Design the gripping surface for half a roller of a toy car's mecanum wheel. Ten rollers stand round the wheel, their pins at 45° to its axis and 30.2 mm from it at the middle; together they must roll as a circle of 37 mm radius. The surface goes on a PP core whose radius, measured along the pin from the roller's middle, is 6.0 mm at 0.2 mm, 5.52 at 8 and 4.1 at 16. Beyond that a 7.5 mm collar runs to the wheel's flange. The matching half starts 0.2 mm on the other side of the middle. It must grip hard floors and carpet under 2 N a wheel, and stay on the core at 100 N in a landing. 8,000,000 halves are needed a year.

The circle fixes the outline. At the roller's middle the radius is 37 − 30.2 = 6.8 mm, and toward the ends it must fall away to keep the wheel round: 6.32 mm at 8 and 4.9 at 16, joined by one arc.

With ten rollers, each hands over to the next at 18°, which lies 15.0 mm along the pin. The tread runs to 16, so the contacts overlap, and its end edge is rounded by 0.5 mm so that it doesn't catch.

This leaves an even 0.8 mm over the core, in TPE for grip. Moulding it straight onto the PP bonds it without glue, which matters with eighty in a car. The wide end is flat and faces the other half, so the gate goes there, off the running surface.

CAD program (CadQuery, mm):

```python
"""Roller tread."""

import cadquery as cq

ROLLER_R, ROLLER_END_R, ROLLER_MID_R = 6.8, 4.9, 6.32  # the arc that keeps the wheel round
ROLLER_GAP = 0.2
TREAD_END = 16
TREAD_WALL = 0.8


def roller_arc(under):
    """Start, middle and end of a half roller's outline, so far under its tread."""
    return [(ROLLER_R - under, ROLLER_GAP), (ROLLER_MID_R - under, TREAD_END / 2), (ROLLER_END_R - under, TREAD_END)]


def roller_barrel(under):
    """Half a roller as a solid, so much thinner than its tread."""
    wide, middle, narrow = roller_arc(under)
    return (
        cq.Workplane("XZ")
        .moveTo(*wide)
        .threePointArc(middle, narrow)
        .lineTo(0, TREAD_END)
        .lineTo(0, ROLLER_GAP)
        .close()
        .revolve(360, (0, 0), (0, 1))
    )


result = roller_barrel(0).edges(">Z").fillet(0.5).cut(roller_barrel(TREAD_WALL))
```
